- Holds the bearing of a small gear pinion in a robot's wrist, so that the gear mesh keeps its setting.
- Datum: the pinion's axis at the outer face of the bearing.
- Bearing: 8 x 22 x 11 mm. Its outer ring's face spans 14.2 to 22 mm in diameter and stands 0.2 mm out of its seat. The inner ring turns.
- A pulley hub, 13 mm in diameter, turns on the same axis and reaches down to the bearing.
- Wrist body: M3 threads 15 mm to each side of the axis.
- A cover closes the space 5 mm above the datum.
- Load: gear thrust along the axis, either way: about 700 N at the joint's rated 10 N m, and 1,800 N at its peak of 25 N m. The gears reduce 50 to 1 and the pinion runs 12 mm off the ring gear's axis, so its thrust does most of the turning.
- 300 a year.

Only the bearing's outer ring may be touched, and there is little height. A flat plate with a hole suits that. It is 4 mm S960QL, laser cut and countersunk, with a zinc flake coat, since zinc plating can make so strong a steel brittle. Its countersunk M3 x 8 screws lie flush, so the stack is 4 mm high under a cover at 5 mm; button heads would add 1.65 mm and strike it.

The hole is 15 mm. That leaves a 3.5 mm ring of contact on the outer race and 1 mm of air round the turning hub. Since the race stands 0.2 mm proud, the screws press on it before the plate can rest on the body.

Two screws suffice. The plate is 38 mm long and 23 mm wide in the middle, narrowing to 8 mm round each screw. The weakest section is beside the hole, 8 mm of width in all. Tightened to 0.9 N m, the screws press with about 1,500 N each, 3,000 N against the peak thrust of 1,800 N. Each stands 9.1 mm out from the middle of the half race that it serves: 1,500 × 9.1 / (8 × 4² / 6) = 640 MPa, where this steel yields at 960 MPa. At one torque, screws differ by up to a third: at 1,000 N each they still outdo the thrust, and at 2,000 N each the plate sees 853 MPa.

Plain 3 mm S235 with a 17 mm hole would be far too weak. It has 6 mm of width beside the hole, and at the peak thrust each screw holds 900 N, 8.8 mm out: 900 × 8.8 / (6 × 3² / 6) = 880 MPa. S235 yields at 235 MPa, so such a plate would bend for good from about 480 N of thrust, and the mesh would lose its setting.

The model, in OpenSCAD:

```openscad
// Pinion plate. It clamps the outer ring of the J6 pinion's bearing.
//
// It is drawn from the wrist's centre: the pinion's axis stands at x = 12, y = -63. The plate's underside, which lies on the bearing, is at z = 0.

$fn = 96;

eps = 0.01;

CLEARANCE = 3.4;  // for M3

J6_PINION_AT = [12, -63];
PINION_PLATE_T = 4;  // in S960QL; a thinner or softer plate would bend for good under its screws
PINION_PLATE_SCREWS = [for (x = [-15, 15]) J6_PINION_AT + [x, 0]];
PINION_PLATE_OUTLINE = [  // centre, radius
    [PINION_PLATE_SCREWS[0], 4],
    [J6_PINION_AT - [0, 0.5], 11],
    [PINION_PLATE_SCREWS[1], 4],
    [J6_PINION_AT + [0, 0.5], 11]
];
PINION_PLATE_BORE = 15;  // the pulley's hub, 13 in diameter, turns in it
PINION_PLATE_SINKS = 6.7;  // the heads lie flush, under the wrist's cover


module prism(outline, height) {
    linear_extrude(height)
        hull()
            for (c = outline)
                translate(c[0]) circle(r = c[1]);
}

// A hole through the plate.
module bore(d) {
    translate([0, 0, -eps])
        cylinder(d = d, h = PINION_PLATE_T + 2 * eps);
}

// A 90 degree cone of this diameter in the mouth of a hole, for a countersunk head.
module countersink(d) {
    translate([0, 0, PINION_PLATE_T - d / 2])
        cylinder(r1 = 0, r2 = d / 2 + eps, h = d / 2 + eps);
}


difference() {
    prism(PINION_PLATE_OUTLINE, PINION_PLATE_T);

    translate(J6_PINION_AT) bore(PINION_PLATE_BORE);

    for (p = PINION_PLATE_SCREWS)
        translate(p) {
            bore(CLEARANCE);
            countersink(PINION_PLATE_SINKS);
        }
}
```
